We need a bracket to carry the tilting camera at the nose of a small quadcopter, 200 a year. Datum: the top plate's upper face, on the front post's axis.

- An M2 socket screw enters the post at the datum. M1.6 thread-forming screws come up through the plate at x ±11.2, 1.2 mm behind, and reach 3.5 mm above it.
- The guard's top face is 16.5 mm below. The same screws come up through it at x ±11.2, 23 mm ahead.
- Tilt axis: 16 mm ahead, 6 mm below. The camera's cradle is 19 mm wide and 17 mm high, with a flat back 2.3 mm behind the axis. The camera, 14 mm wide, stands out of that back.
- M2 screws enter the camera along the axis from both sides, each with a 5 mm spring washer giving 25 N.

The camera tilts from 0 to 25 degrees up and must stay where it is set. Its hood may take 40 N rearward.

Fixing the bracket to both plates means its legs don't hang free: a knock on the hood is shared between top plate and guard.

It is printed solid in PETG, deck down and legs up, with supports under the toes and stops. The 4 mm deck has a recess for the post screw's head. The legs are 4.1 mm wide and 19 mm apart, so the cradle just fits and friction holds the angle. A pocket round each pivot leaves a 1.6 mm wall, which the spring washer presses onto the cradle.

Cheeks reach 1.9 mm inward behind the cradle and pass beside the camera. Their lower face is upright and stops it level; the upper face leans 25 degrees and stops it fully up.

The legs are weakest just above the toes, at 2.3 mm deep, where the print layers also cross them. From 20 N a leg, about 7.3 N reaches the guard, and 7.3 x 4.5 / 3.6 gives about 9 MPa.

The model, in CadQuery:

```python
"""Camera bracket. A deck on the top plate, and two legs down to the guard that carry the tilt axis."""

from math import radians, tan
import cadquery as cq

sheet_t = 2.5
post_h = 14
m2_clear = 2.2
m16_pilot = 1.3
head_bore = 4.2  # takes an M2 socket head
lead_in = 0.3
shoe_t = 2
foot_h = 2
bracket_w, bracket_t, bracket_back, bracket_r = 27.2, 4, 4.3, 2.5
bracket_window, bracket_boss_r, bracket_flat, bracket_seat = -2, 4.1, -12, 2
leg_w, leg_screw_x, leg_screw_y = 4.1, 11.2, 1.2
pivot_y, pivot_z, pivot_r, pivot_wall = -16, -6, 3.5, 1.6
washer_d = 5
toe_y, toe_end, heel_y, shin_y, toe_t = -23, -24.9, -17.8, -20.2, 4
stop_w, stop_span, stop_back = 1.9, (-4.5, 4.5), 6.5
tilt_max = 25
cradle_w = bracket_w - 2 * leg_w
cradle_back = 2.3
guard_z = foot_h + shoe_t
post_z = guard_z + sheet_t
plate_z = post_z + post_h
deck_z = plate_z + sheet_t

sole, inner = post_z - deck_z, cradle_w / 2

deck = (
    cq.Workplane("XY")
    .moveTo(0, (bracket_back + bracket_flat) / 2)
    .rect(bracket_w, bracket_back - bracket_flat)
    .extrude(bracket_t)
    .edges("|Z and >Y")
    .fillet(bracket_r)
)
window = (
    cq.Workplane("XY")
    .moveTo(0, bracket_window + bracket_flat / 2)
    .rect(cradle_w, -bracket_flat)
    .extrude(bracket_t)
)
boss = cq.Workplane("XY").circle(bracket_boss_r).extrude(bracket_t)
deck = deck.cut(window).union(boss)
# The sharp corners that a round cutter can't enter all lie on the window's back edge.
deck = (
    deck.edges("|Z")
    .edges(cq.selectors.BoxSelector((-inner - 0.1, bracket_window - 0.1, -1), (inner + 0.1, bracket_window + 0.1, bracket_t + 1)))
    .fillet(bracket_r)
)

leg = (
    cq.Workplane("YZ", origin=(inner, 0, 0))
    .polyline([
        (pivot_y + stop_back + 2, 0), (bracket_flat, 0), (bracket_flat, bracket_t - 1.2),
        (pivot_y, pivot_z + pivot_r - 0.5), (pivot_y - pivot_r + 0.5, pivot_z),
        (shin_y, sole + toe_t), (toe_end, sole + toe_t), (toe_end, sole), (heel_y, sole), (heel_y, sole + toe_t + 0.5),
        (pivot_y + cradle_back, pivot_z + stop_span[0]), (pivot_y + stop_back, pivot_z + stop_span[0]),
    ])
    .close()
    .extrude(leg_w)
    .edges("|Z and <Y")
    .fillet(1.5)
)
pivot = cq.Workplane("YZ", origin=(inner, pivot_y, pivot_z)).circle(pivot_r).extrude(leg_w)

# The cradle's back meets this cheek's lower face when level, and its upper face at full tilt.
apex = -cradle_back * tan(radians(tilt_max / 2))
cheek = (
    cq.Workplane("YZ", origin=(inner, pivot_y, pivot_z))
    .polyline([
        (cradle_back, apex), (cradle_back, stop_span[0]), (stop_back, stop_span[0]), (stop_back, stop_span[1]),
        (cradle_back + (stop_span[1] - apex) * tan(radians(tilt_max)), stop_span[1]),
    ])
    .close()
    .extrude(-stop_w)
)
leg = (
    leg.union(pivot)
    .union(cheek)
    .copyWorkplane(cq.Workplane("YZ", origin=(bracket_w / 2, 0, 0)))
    .pushPoints([(pivot_y, pivot_z)])
    .cboreHole(m2_clear, washer_d + 0.3, leg_w - pivot_wall, leg_w)
)

bracket = (
    deck.union(leg)
    .union(leg.mirror("YZ"))
    .copyWorkplane(cq.Workplane("XY", origin=(0, 0, bracket_t)))
    .pushPoints([(0, 0)])
    .cboreHole(m2_clear, head_bore, bracket_t - bracket_seat, bracket_t)
)
# Pilot holes for the screws that come up from below.
for y, z in ((leg_screw_y, 0), (toe_y, sole)):
    bracket = (
        bracket.copyWorkplane(cq.Workplane("YX", origin=(0, 0, z)))
        .pushPoints([(y, leg_screw_x), (y, -leg_screw_x)])
        .cskHole(m16_pilot, m16_pilot + 2 * lead_in, 90)
    )

result = bracket
```
